Design the fixed top cover of a linear stage. It keeps dust and dropped screws off the guides while a carriage passes over, under and beside it. We need 200 a year.

Datum: the plane of the two end seats, and the middle of the stage.
- The seats support it only at the ends, beyond x = ±376 mm. They have M4 threads at x = ±383, y = ±61. End caps close against it at x = ±388.5.
- A rubber seal is bonded along each long edge at y = ±67. It needs a flat upright face from 0.5 to 7 mm above the datum.
- The moving plate passes 8.5 mm above the datum. Below, ribs reach 1.5 mm above it within y = ±53.5; outside them the carriage stays 1.3 mm below it. Its side webs start at y = ±70.5; at mid-carriage a cable guard starts at y = +69.6.

It carries its own weight and must slide out lengthwise. Indoors, dry.

The cover spans 752 mm in very little height, so its section decides everything. A constant section that must slide out lengthwise suits an extrusion in 6063, cut to 777 mm; at 200 a year one die pays.

The roof is 3 mm thick and 134 mm wide. As a flat sheet on simple supports it would sag about 2.1 mm, most of the 3 mm over the carriage's ribs. A lip 12 mm wide and 7.5 mm deep in all along each edge cuts that to about 0.5 mm. The lips stand outside the ribs with 1.5 mm to spare. They also rest on the end seats and give each seal its upright face.

The top lies 7.5 mm above the seats, 1 mm under the moving plate. Four M4 screws are countersunk so that nothing stands in that gap. It is not a surface to lean on.

The part in OpenSCAD (millimetres):

```openscad
// Wide cover. Stands on its two lips, and slides out under the carriage plate once its four screws and a cap are off.
// The plane of the end seats, the brief's datum, lies at z = 61.5.

$fn = 96;
eps = 0.01;

SCREW = 4;
CLEAR = 4.5;
SINK = 2.24;  // ISO 10642 head, in screw diameters

// The stage's sizes. x runs along the stage from its middle, +y is its rear side.
length = 790;
width = 180;

BASE_EDGE = 0.5;
COVER_TOP = 69;
COVER = 3;
COVER_INSET = 23;
COVER_LIP = 12;
COVER_LIP_DEPTH = 7.5;
COVER_SEAT = COVER_TOP - COVER_LIP_DEPTH;
COVER_SCREW_END = 12;
COVER_SCREW_INSET = 29;
CAP_DEPTH = 6.5;

// The y that lies so far inside the chassis' side.
function inside(inset) = width / 2 - inset;

function mirrored(half) =
    concat(half, [for (i = [len(half) - 1 : -1 : 0]) [-half[i].x, half[i].y]]);

module drilled(d, depth) {
    translate([0, 0, -depth - eps])
        cylinder(d = d, h = depth + 2 * eps);
}

module countersunk(d) {
    translate([0, 0, -d / 2])
        cylinder(r1 = 0, r2 = d / 2 + eps, h = d / 2 + eps);
}

module cover_screws() {
    for (x = [-1, 1] * (length / 2 - COVER_SCREW_END),
         y = [-1, 1] * inside(COVER_SCREW_INSET))
        translate([x, y, COVER_TOP])
            children();
}

module cover_section() {
    edge = inside(COVER_INSET);
    polygon(mirrored([
        [edge - COVER_LIP, COVER_TOP - COVER],
        [edge - COVER_LIP, COVER_SEAT],
        [edge, COVER_SEAT],
        [edge, COVER_TOP - BASE_EDGE],
        [edge - BASE_EDGE, COVER_TOP]
    ]));
}

module cover() {
    difference() {
        rotate([90, 0, 90])
            linear_extrude(height = length - 2 * CAP_DEPTH, center = true)
                cover_section();
        cover_screws() {
            drilled(CLEAR, COVER_LIP_DEPTH);
            countersunk(SINK * SCREW);
        }
    }
}

cover();
```
